In a hand-operated 1,100 V switch this part is driven by the knob through a torsion spring, stays held by two opposed plungers while the spring winds 70° either way, and then snaps the contact rod through 90°. On the switch axis, with heights from the drive box's outer face, the spring's legs lie 16.4 mm apart at 5.3 to 15.5 mm and reach 11.5 mm out; the knob's disc has a dog 20° wide at radius 14.5 mm and a 12.5 mm hub ending at 18 mm; two stops 116° apart begin at radius 15.5 mm; bearings of 21.3 and 14.8 mm start at 18.5 and 28.5 mm; the 10 mm square rod starts at 21 mm; and the plungers' 1.5 mm radius noses, at 20.6 to 28.2 mm, rest 8 mm from the axis and lift 1.5 mm. Seen from the rod's side with the switch on, and counted anticlockwise, the legs point to 0° and the dog to 180°, the plungers stand at 0° and 180°, and the stops at 32° and 148°; off lies 90° clockwise from on. Hands apply 2.5 N m, taken as 3; 100,000 a year.

Spring, dog, stops, plungers and rod all act on this one part, so I mould it in one piece of glass-filled PA6, parted at a 29 mm plate.

Below the plate hangs a 2 mm skirt. The edges of an 18.2 mm window in it take the spring's legs. Opposite, it is open over 160°: less the 20° dog, that leaves 70° each way before the dog pushes the cam itself.

The plate's lug is 26° wide, so stops 116° apart allow 90°. At 3 N m it meets a stop with 3,000 / 17.2 = 174 N, or 11 MPa in shear over its 6.6 x 2.5 mm root.

Above, a rim of 9.5 mm radius has four 90° notches, because two opposed plungers need a pair in each position. Their 45° flanks let the dog force the plungers out. Between notches the rim is round, so the rotor flies without climbing.

The rod sits 8.3 mm deep. A closed 2.7 mm web parts it from the knob's hub and keeps the live side insulated.

The part in build123d (millimetres):

```python
"""Index cam. z = 0 is the plate's underside, 15.8 above the drive box's outer face; z points toward the rod, x along the spring's legs."""

from math import cos, radians, sin, sqrt, tan
from build123d import *

DRAFT, PIN_DRAFT = 0.5, 0.6  # of mouldings: walls, and cores and round faces
ROOT_R = 0.6  # inside corners of mouldings
SWITCH_TRAVEL = 90
WIND_UP = 70
BOX_FLOOR = 2
PLAY = 0.3
DRIVE_BOX_H, INDEX_BOX_H, DECK_H, POLES = 18.5, 10, 9, 3  # each pole is two decks in series
DISC_Z = 2.2
DISC_HUB_D = 12.8
DOG_WALL = 2
DOG_ANGLE = 20
CAM_Z, CAM_D, CAM_T, CAM_SKIRT, CAM_JOURNAL_D, STOP_R, STOP_ANGLE = 15.8, 29, 2.5, 10.3, 21, 19, 26
INDEX_R = 9.5
CAM_LIFT = 1.5
NOTCH_EDGE_R = 1
NOSE_R = 1.5
TORSION_D = 16.4
TORSION_WIRE = 1.8
ROD = (10, 10, 2.5)
HUB_D = 14.5
JOURNAL_L = 1.1
DECK_Z = [DRIVE_BOX_H + INDEX_BOX_H + k * DECK_H for k in range(2 * POLES + 1)]
ROD_Z = DRIVE_BOX_H + BOX_FLOOR + 0.5


def polar(radius, angle):
    return (radius * cos(radians(angle)), radius * sin(radians(angle)))


STANDING = (Align.CENTER, Align.CENTER, Align.MIN)
FROM_AXIS = (Align.MIN, Align.CENTER)


def level(z):
    return Plane.XY.offset(z)


def lean(height, angle=DRAFT):
    """How far a drafted wall leans over its height."""
    return height * tan(radians(angle))


def grown(rounded, by):
    """Width, height and corner radius of a rounded rectangle, larger all round."""
    return rounded[0] + 2 * by, rounded[1] + 2 * by, max(rounded[2] + by, 0.5)


def sector(inner, outer, middle, angle):
    with BuildSketch() as section:
        Circle(outer)
        Circle(inner, mode=Mode.SUBTRACT)
        Polygon((0, 0), *(polar(2 * outer, middle + k * angle / 2) for k in (-1, 0, 1)), align=None, mode=Mode.INTERSECT)
    return section.sketch


def circles(z, diameter):
    """The round edges of this diameter at this height."""
    return [e for e in edges().filter_by(GeomType.CIRCLE) if abs(e.arc_center.Z - z) < 0.01 and abs(2 * e.radius - diameter) < 0.01]


def spring_window():
    """The opening in a wall whose two edges bear on the legs of the torsion spring."""
    with BuildSketch() as window:
        Rectangle(CAM_D, TORSION_D + TORSION_WIRE, align=FROM_AXIS)
    return window.sketch


foot, shoulder = DRIVE_BOX_H + BOX_FLOOR - 0.1 - CAM_Z, DECK_Z[0] - PLAY - CAM_Z
top = shoulder + JOURNAL_L
socket = top + CAM_Z - ROD_Z
with BuildPart() as cam:
    with BuildSketch():
        Circle(CAM_D / 2)
        Circle(CAM_D / 2 - DOG_WALL, mode=Mode.SUBTRACT)
        add(spring_window(), mode=Mode.SUBTRACT)
        add(sector(1, CAM_D, 180, DOG_ANGLE + 2 * WIND_UP), mode=Mode.SUBTRACT)
    extrude(amount=-CAM_SKIRT, taper=PIN_DRAFT)
    # Plate with the lug that meets the stops
    with BuildSketch():
        Circle(CAM_D / 2)
        add(sector(CAM_D / 2 - 1, STOP_R, 90 + SWITCH_TRAVEL / 2, STOP_ANGLE))
        fillet([v for v in vertices() if v.X < 0 and Vector(v).length < STOP_R - 1], ROOT_R)
    extrude(amount=CAM_T)
    fillet(circles(0, CAM_D - 2 * DOG_WALL), ROOT_R)
    Cylinder(CAM_JOURNAL_D / 2, foot, align=STANDING)
    # Notches hold the rotor until the spring is wound; on the round rim between them it flies free
    with BuildSketch(level(foot)):
        Circle(INDEX_R)
        with PolarLocations(INDEX_R - CAM_LIFT + NOSE_R * (1 + sqrt(2)), 4):
            Rectangle(4 * NOSE_R, 4 * NOSE_R, rotation=45, mode=Mode.SUBTRACT)
        fillet(vertices(), NOTCH_EDGE_R)
    notched = extrude(amount=shoulder - foot, mode=Mode.PRIVATE).solid()
    add(notched.draft(notched.faces().filter_by(Plane.XY, reverse=True), level(foot), PIN_DRAFT))
    with Locations((0, 0, shoulder)):
        Cylinder(HUB_D / 2, JOURNAL_L, align=STANDING)
    fillet(circles(CAM_T, CAM_JOURNAL_D) + circles(shoulder, HUB_D), ROOT_R / 2)
    Hole((DISC_HUB_D + PLAY) / 2 - lean(CAM_Z - DISC_Z, PIN_DRAFT), CAM_T)
    with BuildSketch(level(top)):
        RectangleRounded(*grown(ROD, lean(socket, PIN_DRAFT)))
    extrude(amount=-socket, taper=PIN_DRAFT, mode=Mode.SUBTRACT)

result = cam.part
```
